Please design the lengthwise member of a cable tray fitting's main run. The same piece serves in the floor, under the cables, and as a rail outside the back wall.

It is joined to four 4 mm steel cross wires, centred at 0, 100, 200 and 300 mm. In the floor, two more wires cross it at 125 and 175 mm. Neighbouring trays butt against the end cross wires' outer faces, at -2 and 302 mm, so nothing may project further. It should still cover the full width of both end wires.

As a rail it must take an installer's hand, 100 N sideways at 150 mm, without lasting set. As a floor member it carries 49 N of cable, spread over its length. Keep it under 40 g. It must resist rust for 25 years in covered car parks, and its ends must not scratch hands or cables. Yearly need: 20,000.

A straight round wire does both jobs, and where it crosses another round wire the two touch at a point, ready for resistance welding.

The hand load sets the diameter. Taking the middle 100 mm as a simple span, the moment is 100 x 100 / 4 = 2,500 N·mm. A 4 mm wire has a section modulus of 6.28 mm³ and sees 398 MPa; a 3 mm wire would see 943 MPa. I choose C10C drawn to a yield of at least 450 MPa, with a load test on the welded frame. A 5 mm wire would weigh 47 g, over the limit, while 4 mm gives 30 g.

The length is 304 mm, flush with the outer faces of both end cross wires, so the trays can butt up.

The wire is straightened from coil and cut square, with a 0.3 mm chamfer on both ends. It stays bare for welding and is hot-dip galvanized with the frame.

The part in OpenSCAD (millimetres):

```openscad
// Long wire. Floor wire or back rail of the main run.
//
// It lies along X about its middle: X = 0 is 150 mm from the first cross wire's centre.

$fn = 96;

WIRE_D = 4;
PITCH = 100;             // from cross wire to cross wire
MAIN_BAYS = 3;
DEBURR = 0.3;            // cut ends are broken to spare cable jackets
WIRE_R = WIRE_D / 2;
LONG_WIRE_L = MAIN_BAYS * PITCH + WIRE_D;

module wire(length) {
    rotate([0, 90, 0])
        rotate_extrude()
            polygon([
                [0, -length / 2],
                [WIRE_R - DEBURR, -length / 2],
                [WIRE_R, -length / 2 + DEBURR],
                [WIRE_R, length / 2 - DEBURR],
                [WIRE_R - DEBURR, length / 2],
                [0, length / 2]
            ]);
}

wire(LONG_WIRE_L);
```
